- Carries torque across a robot's wrist, from a mitre gear to a spur gear.
- Datum: the point where the mitre gears' axes cross; distances run outward along the shaft.
- 17 to 28 mm: mitre gear, bore 12 H7, 4 mm keyway, pressed on. Behind it lies a 0.3 mm setting shim, 18 mm across.
- 46 to 55 and 67 to 76 mm: ball bearings, 15 x 32 x 9.
- 76 to 97 mm: spur gear, bore 15 mm, 5 mm keyway. It goes on last, when nothing can back the shaft against a press.
- Neither gear may creep off.
- Free room: from 10 to 101 mm.
- 10 N m peak, reversing, about 1,900 rpm, in oil. 400 a year.

Everything sits on one line, so this is a stepped, turned shaft, 86 mm long, from 14 to 100 mm. Quenched and tempered 42CrMo4 bar is strong enough without later hardening, because the bearings bring their own races.

The thinnest part that carries torque is the 12 mm end. At 10 N m it sees about 30 MPa of shear before the key seat's notch effect.

A 20 mm collar between 28.3 and 46 mm does two jobs: the shim and mitre gear seat against one side, the inner bearing against the other.

The fits follow the assembly. The mitre gear's seat is 0.02 mm over size for a press, and the bearing journal 0.005 mm over. That is the middle of the k5 fit that the bearings need, which at 15 mm runs from 0.001 to 0.009 mm over: the journal is ground to 15 k5, and 0.011 mm over would be 0.002 mm too big. The spur gear's seat is 0.03 mm under, so that gear slides on and is set in retaining compound. Each end has a circlip groove outside its gear. Two milled seats take the 4 and 5 mm keys.

The part in FreeCAD (millimetres):

```python
"""Turn cross shaft."""

import math

import FreeCAD as App
import Part
from FreeCAD import Vector

LEAD = 0.5  # lead-in chamfer
TIGHT = 0.02  # a pressed shaft is this much over its hole
SEAT = 0.005  # and the ball bearings' journal this much, the middle of k5 at 15 mm
END_PLAY = 0.2  # left between the mitre gear and its circlip
BOND = 0.03  # where no anvil can back a press, a hub or ring slides on with this much play and is set in retaining compound


def spun(points):
    """The solid of a profile (radius, z) about z."""
    profile = [Vector(r, 0, z) for r, z in points]
    face = Part.Face(Part.makePolygon(profile + profile[:1]))
    return face.revolve(Vector(0, 0, 0), Vector(0, 0, 1), 360)


def contour(start, steps):
    """The profile of a row of steps, with a lead-in on each edge that stands out."""
    points = []
    for k, (d, end) in enumerate(steps):
        for z, other, inward in ((start, k - 1, 1), (end, k + 1, -1)):
            proud = not 0 <= other < len(steps) or d - steps[other][0] > 2.3 * LEAD
            points += [(d / 2 - LEAD, z), (d / 2, z + inward * LEAD)][::inward] if proud else [(d / 2, z)]
        start = end
    return points


def turned(start, outside):
    """A turned shape along z from start: (diameter, up to z) for each step."""
    return spun([(0, start)] + contour(start, outside) + [(0, outside[-1][1])])


CIRCLIPS = {12: (11.5, 1), 15: (14.3, 1), 25: (23.9, 1.2)}  # DIN 471: groove diameter, thickness


def key_seat(shaft, width, length, middle):
    """The seat of a parallel key to DIN 6885 on the +x side of a shaft."""
    floor = shaft / 2 - 0.6 * width
    reach = (length - width) / 2
    r = width / 2
    low, high = middle - reach, middle + reach
    a, b = Vector(floor, r, low), Vector(floor, r, high)
    c, d = Vector(floor, -r, high), Vector(floor, -r, low)
    outline = Part.Wire([
        Part.LineSegment(a, b).toShape(),
        Part.Arc(b, Vector(floor, 0, high + r), c).toShape(),
        Part.LineSegment(c, d).toShape(),
        Part.Arc(d, Vector(floor, 0, low - r), a).toShape(),
    ])
    return Part.Face(outline).extrude(Vector(width, 0, 0))


def clipped(d, end):
    """The steps of a shaft up to and through a circlip groove that ends at end."""
    root, thick = CIRCLIPS[round(d)]
    return [(d, end - thick - 0.1), (root, end)]


CHEEK_TEETH_END = 97
SMALL_BACK = 28
SMALL_TOE = 17
MITRE_SHIM = 0.3  # behind one gear of each pair; 0.1 to 0.5 is chosen to set the backlash
CHEEK_KEY = (15, 5, 12, 87)  # shaft, width, length, middle
SMALL_KEY = (12, 4, 10, 22.5)
CHEEK_GEAR_START = 76
CHEEK_END = [*clipped(15 - BOND, CHEEK_TEETH_END + 1.1), (15 - BOND, 100)]
CROSS_JOURNAL = [(20, 46), (15 + SEAT, CHEEK_GEAR_START)]
SMALL_END = 14
SMALL_GROOVE = SMALL_TOE - END_PLAY
TURN_CROSS_SHAFT = [*clipped(12 + TIGHT, SMALL_GROOVE), (12 + TIGHT, SMALL_BACK + MITRE_SHIM), *CROSS_JOURNAL, *CHEEK_END]

result = turned(SMALL_END, TURN_CROSS_SHAFT).cut(key_seat(*SMALL_KEY)).cut(key_seat(*CHEEK_KEY))
Part.show(result)
```
